Please design the underside skin of a drone's left wing, 150 a year; we can't laminate. Datum: leading edge at the root; x outboard, y aft, mm.

The panel is 1028 long. Chord falls from 276 to 152, and the leading edge sweeps back 76. Section: NACA 4414. The upper skin meets it at the chord plane. Foam, bonded on from the nose to 54 ahead of the trailing edge, lies 1.28 inside the outer surface. It starts at x 46, and its grooves for the spar, the joiner and the leads leave the skin bare over widths of up to 36. Mean air load in a 2 g turn is 520 Pa.

These come through or lie flush:
- Aileron, 487 long, centred at x 748, hinged 42 ahead of the trailing edge, nose radius 6.1. It needs 1.5 at each end for heat.
- Servo cover, 53 × 52, at (729.5, 157), square to the hinge.
- At x 292, boom pads 29 × 24 at y 97 and 21 × 24 at y 233 (second figure fore and aft).
- Power plug, 11 × 30, at (292, 63).

A thin sheet over a foam core makes a stiff wing without laminating, so the skin is vacuum-formed ASA, 1.08 mm thick. That leaves 0.2 mm for glue on the foam. In a 2 g turn the wing bends up and stretches this skin, so bending doesn't buckle it; the foam steadies it when the wing bends down. Over a bare width of 36 mm, 520 Pa bows the sheet by about 0.05 mm and stresses it to 0.4 MPa. Behind the foam the skin is bare for 54 mm and thins toward the trailing edge; there it bows by about 0.3 mm and takes 1.2 MPa. Both stresses are little for ASA.

The skin ends at the chord plane, trimmed 0.09 mm short for the seam's glue. Over the last 19 mm or so before the trailing edge, its inside is sanded flat to that level, which thins it to 0.4 mm at the edge. It starts 0.1 mm out from the root face, so that it never holds the wing off its seat.

The openings are routed after forming. The aileron's is 490 mm long and begins 4 mm ahead of the hinge, so the skin's edge laps about 2 mm over the rounded nose. The servo cover gets 54 × 53 mm, turned with the hinge. The boom pads get 31 × 25 and 23 × 25 mm, so the boom bears on the pads and not on the skin. The plug's opening is 14 × 33 mm.

CAD program (build123d, mm):

```python
"""Left lower skin."""

import math
from types import SimpleNamespace as Sizes
from build123d import *

BOND = 0.15
SLIP = 0.1
SEAM = 0.5
RIM_GLUE = 0.18
CLEAR = {3: 3.4, 4: 4.5}  # clearance holes for M3 and M4
ROOT_X, ROOT_Y, ROOT_Z, DIHEDRAL = 122, 357, 208, 2
PANEL, ROOT_CHORD, TIP_CHORD, TIP_BACK = 1028, 276, 152, 76
WING_THICK, WING_CAMBER, CREST, EDGE = 0.14, 0.04, 0.4, 1.0  # NACA 4414 and its trailing edge
SKIN = 1.08
PLUG = Sizes(w=30, h=11, length=12, pitch=15, pin=3.5, y=38, z=6.5, boom_y=63, boom_z=-10.5)
FLAP_CHORD = 42
AILERON = Sizes(at=748, z=4.5, nose=6.1, half=235.5, horn=16, rod=4, rod_end=314, notch=25, skin=4, web=10.5, throw=20, cover=-9, tilt=3)
AILERON_PLAY = Sizes(inner=0.3, outer=1.3, end=1.5)  # the inner lugs locate the aileron; it grows with heat past the outer ones and into its end gaps
SERVO_COVER = Sizes(w=53, length=52, t=1, x=-16.5, y=-43, screws=(47, 38), gap=0.2)
BOOM_X = 415
BOOM_Z = 188
BOOM_RIB_W = 30
HARDPOINT = Sizes(d=12, flange=16, floor=0.5, pad=24, float=0.4)  # the stud's top bears on its floor; the rear one floats fore and aft until it is bonded
HARDPOINTS = [Sizes(y=97, low=-9, high=26, flange=6, sink=6, head=7.5, hole=CLEAR[4], bore=8.1, seat=-9.5, pad=BOOM_RIB_W, screw=30),
              Sizes(y=233, low=-8.5, high=8.5, flange=4.5, sink=5, head=8, hole=4.8, bore=9, seat=-3.5, pad=22, screw=12)]  # the rear one leaves the nylon rib room to grow against the carbon boom
WING = Pos(ROOT_X, ROOT_Y, ROOT_Z) * Rot(0, -DIHEDRAL, 0)
BOOM = Pos(BOOM_X, 0, BOOM_Z)
CUT, KEEP = Mode.SUBTRACT, Mode.INTERSECT


def steps(a, b, count):
    return [a + (b - a) * k / count for k in range(count + 1)]


def solve(function, low, high):
    """Where a function changes its sign between low and high."""
    for _ in range(40):
        middle = (low + high) / 2
        low, high = (middle, high) if (function(middle) > 0) == (function(low) > 0) else (low, middle)
    return low


def half_of(shell, x, y, side):
    """A shell trimmed to length, and at its rim for the glue line."""
    with BuildPart() as trimmed:
        add(shell)
        slab(x, y, (side * RIM_GLUE / 2, side * 200), KEEP)
    return trimmed.part


def foil_point(q, chord, thick, camber=0.0, inset=0.0, edge=EDGE):
    """A four-digit NACA section: q runs from -1 under the trailing edge, through 0 at the nose, to 1 above it."""
    def outside(q):
        s = q * q
        half = 5 * thick * chord * (0.2969 * abs(q) - 0.126 * s - 0.3516 * s ** 2 + 0.2843 * s ** 3 - 0.1036 * s ** 4) + edge / 2 * s
        return s * chord, camber * chord * (1 - ((s - CREST) / (CREST if s < CREST else 1 - CREST)) ** 2) + math.copysign(half, q)
    (x, y), (x0, y0), (x1, y1) = outside(q), outside(q - 1e-5), outside(q + 1e-5)
    run = math.hypot(x1 - x0, y1 - y0)
    return x + inset * (y1 - y0) / run, y - inset * (x1 - x0) / run


def foil_curve(plane, start, end, *section, **more):
    qs = steps(start, end, round(14 * abs(end - start)))
    return Edge.make_spline([plane.from_local_coords(foil_point(q, *section, **more)) for q in qs], parameters=steps(0, 1, len(qs) - 1))


def span_plane(x, y):
    return Plane((x, y, 0), (0, 1, 0), (1, 0, 0))


def wing_row(x):
    """Leading edge and chord."""
    return TIP_BACK * x / PANEL, ROOT_CHORD + (TIP_CHORD - ROOT_CHORD) * x / PANEL


def closed(*curves_and_points):
    """A wire through curves and points, with straight lines between them."""
    ends = [(c @ 0, c @ 1) if isinstance(c, Edge) else (c, c) for c in curves_and_points]
    lines = [Edge.make_line(a[1], b[0]) for a, b in zip(ends, ends[1:] + ends[:1])]
    return Wire([e for c, line in zip(curves_and_points, lines) for e in ([c, line] if isinstance(c, Edge) else [line])])


def wing_shell(side):
    """The skin above (1) or below (-1) the chord plane."""
    def section_at(x):
        lead, chord = wing_row(x)
        plane, sizes = span_plane(x, lead), (chord, WING_THICK, WING_CAMBER)
        rim = solve(lambda q: foil_point(q, *sizes, SKIN)[1], side / 2, side)
        return closed(foil_curve(plane, 0, side, *sizes), Vector(x, lead + chord, 0), foil_curve(plane, rim, 0, *sizes, SKIN))
    return half_of(Solid.make_loft([section_at(0), section_at(PANEL)], True), (SLIP, PANEL - BOND), EVERYWHERE, side)


def slab(x, y, z, mode=Mode.ADD, at=Location()):
    """A box between two x, two y and two z."""
    with Locations(at * Pos(*(sum(ends) / 2 for ends in (x, y, z)))):
        Box(*(abs(b - a) for a, b in (x, y, z)), mode=mode)


EVERYWHERE = (-1500, 1500)
IN_WING = WING.inverse()
BOOM_AT, _, BOOM_LEVEL = (IN_WING * BOOM).position  # the tube's axis, seen from the wing
WING_SWEEP = math.degrees(math.atan((TIP_BACK + TIP_CHORD - ROOT_CHORD) / PANEL))
AILERON_HINGE = Pos(AILERON.at, sum(wing_row(AILERON.at)) - FLAP_CHORD, AILERON.z) * Rot(0, 0, WING_SWEEP)
AILERON_SPAN = 2 * AILERON.half + AILERON.horn


def skin_openings(side):
    """For the aileron and the hardpoints; underneath also for the servo and the boom's plug."""
    hinge = Pos(0, 0, -AILERON.z) * AILERON_HINGE
    with BuildSketch() as sketch:
        with Locations(hinge * Pos(0, FLAP_CHORD / 2, 0)):
            RectangleRounded(AILERON_SPAN + 2 * AILERON_PLAY.end, FLAP_CHORD + 2 * AILERON.skin, 1.6)
        for h in HARDPOINTS:
            with Locations((BOOM_AT, h.y)):
                if side > 0:
                    Circle(HARDPOINT.flange / 2 + SEAM)
                else:
                    RectangleRounded(h.pad + 2 * SEAM, HARDPOINT.pad + 2 * SEAM, 1.6)
        if side < 0:
            with Locations(hinge * Pos(SERVO_COVER.x, SERVO_COVER.y, 0)):
                RectangleRounded(SERVO_COVER.w + 2 * SEAM, SERVO_COVER.length + 2 * SEAM, 3)
            with Locations((BOOM_AT, PLUG.boom_y)):
                RectangleRounded(PLUG.h + 3, PLUG.w + 3, 2.5)
    return sketch.sketch


side = -1

with BuildPart() as skin:
    add(wing_shell(side))
    extrude(skin_openings(side), 30, both=True, mode=CUT)

result = skin.part
```
